- Keeps the enamelled wire of a 220 V motor off the steel of its stator slot.
- Slot, between two teeth 30° apart and 11 wide: flanks run from 42.2 to 53.6 out from the axis along each tooth, then a two-sided floor. Inside corners have a radius of 0.75.
- Towards the 3 mm mouth, the underside of each tooth tip is a slope about 4.3 long.
- The stack is 66 long. At each end a plastic insulator has a recess over the slot, 3.2 deep, shaped like the slot with 0.1 of play.
- At least 3 mm of creepage from wire to core.
- A closing wedge later slides in and rests inside the tooth tips.
- Winding temperature up to about 130 °C; varnished afterwards.
- 120,000 a year.

The slot is worth filling with copper, so the liner should be thin: 0.25 of PET film laminated with aramid paper, cut on a steel-rule die and folded hot. The laminate is class F, for 155 °C, so it suits the 130 °C given.

It has six flats and five folds. The folds have an outer radius of 0.75, the same as the slot's corners, so the film lies flat against the steel.

Length is 72, which is 3 beyond the stack at each end. The ends go into the insulators' recesses. Creepage is then 3 along the film plus 0.25 across its edge, 3.25 in all.

Both edges turn in under the tooth tips as lips of 4, nearly the whole slope. They cover the steel beside the mouth and give the wedge a bed to slide on.

The part in OpenSCAD (millimetres):

```openscad
// Slot liner.

$fn = 96;

SLOTS = 12;
SHEET = 0.5;
SHEETS = 132;
STATOR_BORE = 80;
TOOTH_W = 11;
SLOT_FOOT = 42.2;
SLOT_TOP = 53.6;
SLOT_MOUTH = 3;
TIP_T = 1;
SLOT_R = 0.75;
LINER_T = 0.25;
LINER_LIP = 4;
LINER_PROUD = 3;
STACK_L = SHEETS * SHEET;
LINER_L = STACK_L + 2 * LINER_PROUD;

function turned_by(p, angle) =
    [p.x * cos(angle) - p.y * sin(angle), p.x * sin(angle) + p.y * cos(angle)];

function unit(v) = v / norm(v);

// One wall of a slot whose middle lies along +y: the tooth's tip, its foot, its root, and the slot's crown.
half = 180 / SLOTS;
bore = sqrt(pow(STATOR_BORE, 2) - pow(SLOT_MOUTH, 2)) / 2;
tip = [SLOT_MOUTH / 2, bore + TIP_T];
foot = turned_by([-TOOTH_W / 2, SLOT_FOOT], -half);
root = turned_by([-TOOTH_W / 2, SLOT_TOP], -half);
crown = [0, SLOT_TOP / cos(half)];

// The corners of the liner's outer face, from lip to lip.
lip = foot + unit(tip - foot) * LINER_LIP;
path = [lip, foot, root, crown, [-root.x, root.y], [-foot.x, foot.y], [-lip.x, lip.y]];
last = len(path) - 1;

// The normal of the wall from a to b, into the slot.
function inward(a, b) = unit([a.y - b.y, b.x - a.x]);

// The arc round corner i, on the face that lies t inside the path.
function bend(i, t) =
    let (
        m = inward(path[i - 1], path[i]),
        n = inward(path[i], path[i + 1]),
        centre = path[i] + (m + n) * SLOT_R / (1 + m * n),
        start = atan2(-m.y, -m.x),
        turn = acos(m * n),
        steps = ceil($fn * turn / 360)
    )
    [for (k = [0 : steps])
        let (angle = start + turn * k / steps)
        centre + (SLOT_R - t) * [cos(angle), sin(angle)]];

// The face that lies t inside the path, from lip to lip.
function face(t) = [
    path[0] + inward(path[0], path[1]) * t,
    for (i = [1 : last - 1]) each bend(i, t),
    path[last] + inward(path[last - 1], path[last]) * t
];

module liner() {
    outer = face(0);
    inner = face(LINER_T);
    linear_extrude(LINER_L)
        polygon(concat(outer, [for (i = [len(inner) - 1 : -1 : 0]) inner[i]]));
}

liner();
```
